Glass bottles wait, are weighed and are shaken in this seat, at three places in a kiosk. The bottle is 30 mm square with 7 mm corners, 85 mm high, and weighs 0.12 kg filled. A robot lowers it in from above and may be 2 mm off. Measured from the mounting face, a clamp in one of the places presses on the bottle's flank with 60 N, between 60.5 and 67.5 mm up. There it is shaken up and down at 9 g. Two M3 screws, 72 mm apart, hold the seat. On the load cell their threads are only 4.6 mm deep, and the surface is 70 × 84 mm. Cream drips on it and is washed off. Quantity: 36 a year.

Acetal does not scratch glass, washes clean and mills well, so the seat is milled from a block in two holdings. At 36 a year no mould is needed.

The pocket is 31 mm square, 0.5 mm clear on each side, with 7 mm corners that an end mill leaves by itself. A 2 mm lead-in at 45° catches a bottle that arrives off centre. The rim stands 59 mm up, just under the clamp's pad, so the wall backs the bottle close to where it is pushed. The pocket is 37 mm deep, which leaves the upper part of the bottle free for the robot.

The flange fills the 70 × 84 mm surface. Its screw heads are sunk to a 6 mm floor, so an M3 × 10 screw enters the load cell by 4 mm and cannot bottom. The upper corners are notched, with a lug at each end.

The part in build123d (millimetres):

```python
"""Nest. Takes the square bottle in its raised middle."""

import math
from build123d import *

CLEAR = {2: 2.2, 2.5: 2.7, 3: 3.4, 4: 4.5, 5: 5.5, 6: 6.6, 8: 9}
Z = Vector(0, 0, 1)
NEST_FLANGE = (70, 84, 10)
NEST_BLOCK = (70, 58, 59)
NEST_SCREWS = [(0, -36), (0, 36)]
BOTTLE = 30
NEST_MIDDLE, NEST_LUG, NEST_NOTCH, NEST_SCREW_SEAT = 48, (16, 54), 48, 6  # the raised middle's width; width and height of the lug at each end; the floor of the four notched corners
BOTTLE_PLAY = 0.5
BOTTLE_CORNER = 7
NEST_FLOOR = 22
NEST_LEAD = 2


def outline(points, plane=Plane.XY):
    """A face through points (u, v); a third number rounds that corner."""
    face = Face(Wire.make_polygon([Vector(p[0], p[1]) for p in points]))
    for p in points:
        if len(p) > 2 and p[2]:
            face = face.fillet_2d(p[2], [face.vertices().sort_by_distance((p[0], p[1], 0))[0]])
    return plane * (face if face.normal_at().Z > 0 else -face)


def oblong(u0, u1, v0, v1, radius=0, plane=Plane.XY):
    return outline([(u0, v0, radius), (u1, v0, radius), (u1, v1, radius), (u0, v1, radius)], plane)


def across_z(z):
    return Plane.XY.offset(z)


def block(x0, x1, y0, y1, z0, z1, radius=0, mode=Mode.ADD):
    """A box between limits, with rounded upright edges."""
    extrude(oblong(x0, x1, y0, y1, radius, across_z(z0)), z1 - z0, dir=Z, mode=mode)


def bottle_seat(top, deep, lead):
    """A square pocket with a 45 degree lead-in."""
    half = BOTTLE / 2 + BOTTLE_PLAY
    block(-half, half, -half, half, top - deep, top, BOTTLE_CORNER, Mode.SUBTRACT)
    extrude(oblong(-half - lead, half + lead, -half - lead, half + lead, BOTTLE_CORNER + lead, across_z(top)), lead, dir=-Z, taper=45, mode=Mode.SUBTRACT)


(long, wide, thick), (across, deep, high), (lug, lug_high) = NEST_FLANGE, NEST_BLOCK, NEST_LUG
with BuildPart() as nest:
    block(-long / 2, long / 2, -wide / 2, wide / 2, 0, thick, 4)
    block(-across / 2, across / 2, -deep / 2, deep / 2, thick, NEST_NOTCH, 3)
    block(-NEST_MIDDLE / 2, NEST_MIDDLE / 2, -deep / 2, deep / 2, NEST_NOTCH, high, 3)
    block(-across / 2, across / 2, -lug / 2, lug / 2, NEST_NOTCH, lug_high, 3)
    fillet([edge for edge in nest.edges().filter_by(Axis.Z) if math.dist((abs(edge.center().X), abs(edge.center().Y)), (NEST_MIDDLE / 2, lug / 2)) < 0.1], 5.5)
    bottle_seat(high, high - NEST_FLOOR, NEST_LEAD)
    with Locations(*[(*spot, thick) for spot in NEST_SCREWS]):
        CounterBoreHole(CLEAR[3] / 2, 3.25, thick - NEST_SCREW_SEAT)

result = nest.part
```
